Across the bow of a submersible runs an equipment bar of welded round tubes, 75 mm outside. The middle piece lies level and square across the craft. Its centre line ends 100 mm to each side of the craft's middle, where the next tubes sweep aft by 16.2°. A tow hook turns on a bush round it, 75.1 mm in the bore and 62 mm long, centred on the craft. The line pulls 3 kN ahead, and the whole bar spans 2,340 mm between its side members. It dives to 9.1 MPa. One is made a year.

Reckoned as a simple beam, the span bends by 3 kN x 2.34 m / 4 = 1.76 kN m, and this piece sits where that is greatest. The bush fixes the outside at 75 mm. An 8 mm wall gives a modulus of 25,500 mm³ and 69 MPa, which 6061-T6 can take beside its welds. As a sealed tube it carries the sea at 9.1 x 37.5 / 8 = 43 MPa.

Each end is sawn 8.1° off square, half the turn, so the neighbour's oval matches it all round. The piece is 200 mm on its centre line and about 189 mm on its short, aft side. That leaves more than 60 mm of tube on each side of the bush for the welds.

The model, in CadQuery:

```python
"""Bar middle. It is drawn on end: the origin is the starboard end of its centre line, z runs to port and x points ahead."""

import math

import cadquery as cq

BAR_TUBE = (75, 8)
BAR_APEX = -1890
BAR_CENTRE = 100
BAR_CORNER = (1170, -1580)

diameter, wall = BAR_TUBE
length = 2 * BAR_CENTRE

# Each mitre halves the bend between the middle and the arm beside it
bend = math.atan2(BAR_CORNER[1] - BAR_APEX, BAR_CORNER[0] - BAR_CENTRE)
reach = diameter
rise = reach * math.tan(bend / 2)

# Side view of what is kept between the two mitres
kept = (
    cq.Workplane("XZ")
    .polyline([(-reach, rise), (reach, -rise), (reach, length + rise), (-reach, length - rise)])
    .close()
    .extrude(diameter, both=True)
)

result = (
    cq.Workplane("XY")
    .workplane(offset=-diameter)
    .circle(diameter / 2)
    .circle(diameter / 2 - wall)
    .extrude(length + 2 * diameter)
    .intersect(kept)
)
```
